Between a drone's thin rotor shaft and its propeller sits a small adapter. Heights are in mm above the ground, on the rotor's axis.

1. The steel shaft has a knurled neck 1.4 across, from z 41.5 to its end at z 45.2, with a groove 1.1 across from z 43.1 to 43.7. The adapter is pressed on once, for good.
2. A fixed cap below ends at z 41.3 and must not be touched.
3. The propeller's hub rests at z 45. Its socket is 4.52 across with two flats 3.62 apart, and 5 deep.
4. A 1.7 mm thread-forming screw comes down through the hub, with its tip at z 46.6. Users undo it to change propellers.
5. Torque is up to 13 mN·m; lift is about 0.5 N.

400,000 a year.

The torque has to pass from a 1.4 mm shaft to a propeller that comes off. Acetal suits both ends: it stretches over the knurl, closes into the groove, and takes a screw's thread.

The lower bore is 1.3 mm, so it grips the neck with 0.1 mm of interference. It is blind and stops on the shaft's end at z 45.2, which sets the height without a gauge. The collar is 7 mm across and begins at z 41.7, 0.4 mm above the fixed cap. Its top at z 45 carries the hub.

Above it a spigot 4.4 mm across has flats 3.5 mm apart. At 13 mN·m each flat takes about 7 N, so the screw only has to hold the propeller down. The spigot is 4.8 mm long and ends at z 49.8, 0.2 mm short of the socket's end. At the socket's full 5 mm there would be no gap, and a spigot moulded a few hundredths too long would lift the hub off the collar.

The screw's 1.35 mm hole comes from above and ends 0.8 mm over the shaft. Each half of the mould forms one of the two bores.

The model, in CadQuery:

```python
"""Propeller seat."""

import math
import cadquery as cq

FINE_DRAFT = 0.8  # degrees, on the collar and the spigot; the bores are straight
LEAD_IN = 0.3
BIG_PILOT = 1.35
SHAFT_Z = 26.5
SHAFT_L = 18.7
SEAT_Z, SEAT_D, SEAT_BORE, SPIGOT_D, SPIGOT_FLATS, SPIGOT_H = 41.7, 7, 1.3, 4.4, 3.5, 4.8  # two flats carry the torque; the end stays 0.2 short of the socket's
HUB_Z = 45


def rise(angle):
    return math.tan(math.radians(angle))


def turned(points):
    """A solid turned about Z from a profile of (radius, z) points."""
    return cq.Workplane("XZ").polyline(points).close().revolve(360, (0, 0, 0), (0, 1, 0))


def spigot():
    r, y = SPIGOT_D / 2, SPIGOT_FLATS / 2
    x = math.sqrt(r**2 - y**2)
    return (
        cq.Workplane("XY", origin=(0, 0, HUB_Z))
        .moveTo(x, -y)
        .threePointArc((r, 0), (x, y))
        .lineTo(-x, y)
        .threePointArc((-r, 0), (-x, -y))
        .close()
        .extrude(SPIGOT_H, taper=FINE_DRAFT)
        .faces(">Z")
        .edges()
        .chamfer(0.3)
    )


def make_propeller_seat():
    root = SEAT_D / 2 + (HUB_Z - SEAT_Z) * rise(FINE_DRAFT)
    collar = turned([(0, SEAT_Z), (SEAT_D / 2, SEAT_Z), (root, HUB_Z), (0, HUB_Z)])

    floor = SHAFT_Z + SHAFT_L  # its floor stops on the shaft's end
    bore = turned(
        [
            (0, SEAT_Z),
            (SEAT_BORE / 2 + LEAD_IN, SEAT_Z),
            (SEAT_BORE / 2, SEAT_Z + LEAD_IN),
            (SEAT_BORE / 2, floor),
            (0, floor),
        ]
    )
    pilot = (
        cq.Workplane("XY", origin=(0, 0, floor + 0.8))
        .circle(BIG_PILOT / 2)
        .extrude(HUB_Z + SPIGOT_H - floor - 0.8)
    )
    return collar.union(spigot()).cut(bore).cut(pilot)


result = make_propeller_seat()
```
